Each pole of a three-pole breaker needs a conductor that leads 1,250 A from its fixed contacts through the housing's rear wall to the busbars, and 50 kA for one second. From its inner end face, which carries contact pads over 60 x 14 mm, a copper head 60 mm wide is joined on top of the first 16 mm; then comes the wall, 12 mm thick, with a slot of about 60.6 x 15.6 mm, and the outer end lies at 116 mm. Two 80 x 5 mm busbars are bolted on with M12, 20 and 60 mm from that outer end, which is to be 60 mm wide; poles are 95 mm apart, the terminal may warm by 70 K in air of 40 °C, and the yearly need is 60,000.

Every interface lies on a straight line, so the terminal is a plain length of 60 x 15 mm flat bar in ETP copper, sawn to 116 mm, drilled and silvered. Nothing has to be forged or bent, and the sawn end face is itself the seat for the 14 mm high pads.

The full section of 900 mm² carries 1,250 A at 1.4 A/mm². Beside a 13.5 mm bolt hole 46.5 x 15 = 698 mm² remain, or 1.8 A/mm². There 50 kA means 72 A/mm², which warms the copper by about 30 K in one second. The temperature rise in service is still to be tested.

The bar passes the wall's slot with about 0.3 mm to spare on each side. Its 60 mm width leaves 35 mm of air to the next pole's terminal. The 80 mm busbars stand out 10 mm on each side, so between them only 15 mm remain; a 12 kV impulse calls for 14 mm. With 13.5 mm holes in terminal and busbar, M12 bolts let each busbar sit up to 1.5 mm off centre, which can leave only 12 mm, so an insulating barrier must stand between the busbars of neighbouring poles. Silver keeps the contact resistance to the busbars low, where bare copper would oxidise as it warms.

The part in build123d (millimetres):

```python
"""Upper terminal."""

from build123d import *

BAR_W, BAR_T, BAR_END = 60, 15, 378
BAR_HOLE, BAR_HOLES = 13.5, (20, 60)  # diameter, and distances from the outer end
UPPER_BAR = (262, 197)


def facing(y, way=1):
    return Plane(origin=(0, y, 0), x_dir=(1, 0, 0), z_dir=(0, way, 0))


def level(z=0, way=1):
    return Plane(origin=(0, 0, z), x_dir=(1, 0, 0), z_dir=(0, 0, way))


def rects(plane, *spans, r=0):
    """Rectangles, each (from, to, from, to)."""
    with BuildSketch(plane) as sketch:
        for u0, u1, v0, v1 in spans:
            with Locations(((u0 + u1) / 2, sum(plane.y_dir) * (v0 + v1) / 2)):
                if r:
                    RectangleRounded(abs(u1 - u0), abs(v1 - v0), r)
                else:
                    Rectangle(abs(u1 - u0), abs(v1 - v0))
    return sketch.sketch


def discs(plane, d, *centres):
    with BuildSketch(plane) as sketch:
        with Locations(*[(u, sum(plane.y_dir) * v) for u, v in centres or [(0, 0)]]):
            Circle(d / 2)
    return sketch.sketch


def about(u, v, wide, high):
    return (u - wide / 2, u + wide / 2, v - high / 2, v + high / 2)


inner_end = UPPER_BAR[0]

length = BAR_END - inner_end
with BuildPart() as bar:
    extrude(rects(facing(0), about(0, 0, BAR_W, BAR_T)), length)
    extrude(discs(level(), BAR_HOLE, *[(0, length - y) for y in BAR_HOLES]), BAR_T, both=True, mode=Mode.SUBTRACT)

result = bar.part
```
